Design the lid of a closed 1U mains unit that has no fan and sheds 9 W through its case. It lies on the flanges of a steel body 432 mm wide and 236 deep, and another rack unit may sit about half a millimetre above it, so nothing may stand proud. Taking x from the middle and y from the front face, the flanges have M3 threads at (−204, 6), (−25.5, 6), (204, 6), (±210, 118), (204, 230), (25.5, 230) and (−204, 230). The screws have 90° heads 5.5 mm across and 1.1 deep. An earth wire from the body ends in an M4 ring lug at the lid's inside, at (80, 142). Yearly need: 4,000.

A flat sheet is enough, because the body's flanges support it on all four sides. I take 1.21 mm galvanised steel, punched on a turret and powder coated. It is 431 × 235 mm, so its edge stays 0.5 mm inside the body all round and does not catch when the unit slides into the rack.

Eight countersinks, 5.5 mm across over 3.7 mm holes, take the screw heads flush. They go 0.9 mm deep and leave 0.3 mm of straight hole below. A 1 mm sheet could not hold the 1.1 mm heads.

There are no vents; the plain steel surface gives off the heat. Powder insulates the screwed joint, so the lid has a 4 mm hole for a clinched earth stud, and the area round the stud stays bare zinc.

The part in FreeCAD (millimetres):

```python
"""Cover."""

import FreeCAD as App
import Part
from FreeCAD import Vector

W = 432
D = 236
T = 1.21
COVER_INSET = 0.5
SCREW_IN = 6
CORNER_X, MIDDLE_X = 204, 25.5
FRONT_SCREWS = [(x, SCREW_IN) for x in (-CORNER_X, -MIDDLE_X, CORNER_X)]
SIDE_SCREWS = [(s * (W / 2 - SCREW_IN), D / 2) for s in (-1, 1)]
REAR_SCREWS = [(-x, D - y) for x, y in FRONT_SCREWS]
COVER_SCREWS = FRONT_SCREWS + SIDE_SCREWS + REAR_SCREWS
SINK = {3: (5.5, 3.7), 4: (9, 5.3)}  # countersink and hole: M3 undercut head, M4 ISO 10642
COVER_STUD = (80, 142)
STUD_D = 4

cover = Part.makeBox(
    W - 2 * COVER_INSET,
    D - 2 * COVER_INSET,
    T,
    Vector(-W / 2 + COVER_INSET, COVER_INSET, 0),
)

sink_r, hole_r = SINK[3][0] / 2, SINK[3][1] / 2
sink_depth = sink_r - hole_r  # 90 degree countersink

holes = [Part.makeCylinder(STUD_D / 2, T, Vector(*COVER_STUD, 0))]
for x, y in COVER_SCREWS:
    holes.append(Part.makeCylinder(hole_r, T, Vector(x, y, 0)))
    holes.append(Part.makeCone(hole_r, sink_r, sink_depth, Vector(x, y, T - sink_depth)))

cover = cover.cut(holes).removeSplitter()

result = cover
Part.show(result)
```
